- Function: a hinged cabinet door that also carries a cooling fan.
- Datum: the hinge post's edge at mid-height, on the outer face; x runs to the free edge.
- Opening: 348 high; a second door meets this one at x 325. A stop lies 10 behind the outer face.
- Hinges at y ±120, each with two M5 screws from outside at x 17, 13 above and below its centre.
- Fan: 120 × 120 × 25, blades sweep 109, a finger guard on each face, four M4 threads on a 105 mm square, 0.2 kg. Its lead crosses from the frame beside the hinge.
- Snap-in pull, body 36 × 62, at x 255. Lock with a 16 mm barrel, at x 298. Both at mid-height.
- Earth: an M5 stud, welded to the inside at x 48 and mid-height, takes the wire from the cabinet's floor.
- Made 120 times a year, for indoor use.

The door is a shallow pan of 1.5 mm DC01, laser-cut, bent and powder coated. The earth stud is welded on before the coat and masked, so that its terminal meets bare metal. Its four edges turn in by 10 mm, which stiffens the sheet and lets the free edge land on the stop with the face flush. At 322.5 × 345 mm it keeps 1.5 mm at the post, top and bottom, and 1 mm to the middle of the joint.

The fan sits in the lower corner by the hinge, centred at x 83 and 94 mm below mid-height, so its lead moves little when the door swings. A 105 mm hole lets the air through, and four 4.5 mm holes take the screws.

Sheet this thin holds no useful M5 thread, so the hinge holes are 6.4 mm for pressed-in nuts. The pull's cut-out is 36.2 × 62.2 mm and the lock's hole 16.2 mm.

The model, in CadQuery:

```python
"""Fan door. The origin is the brief's datum; y runs down and z into the cabinet."""

import math

import cadquery as cq

CLEARANCE = {3: 3.4, 4: 4.5, 5: 5.5, 6: 6.6, 8: 9}
CLINCH_HOLE = {4: 5.4, 5: 6.4}
SHEET = 1.5


def corners(x, y):
    return [(sx * x, sy * y) for sx in (1, -1) for sy in (1, -1)]


def flange(corner, outward, width, height, thickness=SHEET, ears=0.0):
    """A leg bent square at a radius of one thickness. corner: the middle of the sharp outside edge; ears widen the leg beyond its bend."""
    plane = cq.Plane(corner, outward, cq.Vector(outward).cross(cq.Vector(0, 0, 1)))
    reach = 2 * thickness
    diagonal = math.sqrt(0.5)
    bend = (
        cq.Workplane(plane)
        .moveTo(-reach, 0)
        .threePointArc((-reach + reach * diagonal, reach - reach * diagonal), (0, reach))
        .lineTo(-thickness, reach)
        .threePointArc((-reach + thickness * diagonal, reach - thickness * diagonal), (-reach, thickness))
        .close()
        .extrude(width / 2, both=True)
    )
    leg = (
        cq.Workplane(plane)
        .moveTo(-thickness / 2, (reach + height) / 2)
        .rect(thickness, height - reach)
        .extrude(width / 2 + ears, both=True)
    )
    return bend.union(leg)


def pan(width, height, depth, centre=(0, 0), thickness=SHEET):
    """A sheet with its outer face on z = 0 and all four edges bent toward +z."""
    x, y = centre
    inner_w, inner_h = width - 4 * thickness, height - 4 * thickness
    sheet = cq.Workplane("XY", origin=(x, y, 0)).rect(inner_w, inner_h).extrude(thickness)
    for side in (1, -1):
        sheet = sheet.union(
            flange((x + side * width / 2, y, 0), (side, 0, 0), inner_h, depth, thickness, ears=thickness - 0.3)
        ).union(
            flange((x, y + side * height / 2, 0), (0, side, 0), inner_w, depth, thickness, ears=thickness - 0.3)
        )
    return sheet


DEPTH = 730
FRAME_Z0, FRAME_Z1 = 100, 608
CELL = 40  # stock 40 x 80 profile with 8 mm slots
HALF_SHORT = DEPTH / 2 - CELL
OPENING_Z0, OPENING_Z1 = FRAME_Z0 + 2 * CELL, FRAME_Z1 - 2 * CELL
OPENING_H = OPENING_Z1 - OPENING_Z0


def moved(points, centre):
    return [(x + centre[0], y + centre[1]) for x, y in points]


DOOR_GAP, DOOR_DEPTH = 1.5, 10
HINGE_Y = (-120, 120)
DOOR_LEAF_SCREWS = [(17, -13), (17, 13)]
PULL_IN, LOCK_IN = 70, 27
FAN = (83, 94)
FAN_HOLE = 105
FAN_SCREWS = corners(52.5, 52.5)


def door_sheet(span):
    width = span - DOOR_GAP - 1
    pull = (
        cq.Workplane("XY", origin=(span - PULL_IN, 0, 0))
        .rect(36.2, 62.2)
        .extrude(SHEET)
        .edges("|Z")
        .fillet(1.5)
    )
    return (
        pan(width, OPENING_H - 2 * DOOR_GAP, DOOR_DEPTH, (DOOR_GAP + width / 2, 0))
        .cut(pull)
        .copyWorkplane(cq.Workplane("XY", origin=(0, 0, SHEET)))
        .pushPoints([(span - LOCK_IN, 0)])
        .hole(16.2)
        .pushPoints([(x, y + hinge) for x, y in DOOR_LEAF_SCREWS for hinge in HINGE_Y])
        .hole(CLINCH_HOLE[5])
    )


door = (
    door_sheet(HALF_SHORT)
    .copyWorkplane(cq.Workplane("XY", origin=(0, 0, SHEET)))
    .pushPoints([FAN])
    .hole(FAN_HOLE)
    .pushPoints(moved(FAN_SCREWS, FAN))
    .hole(CLEARANCE[4])
)

result = door
```
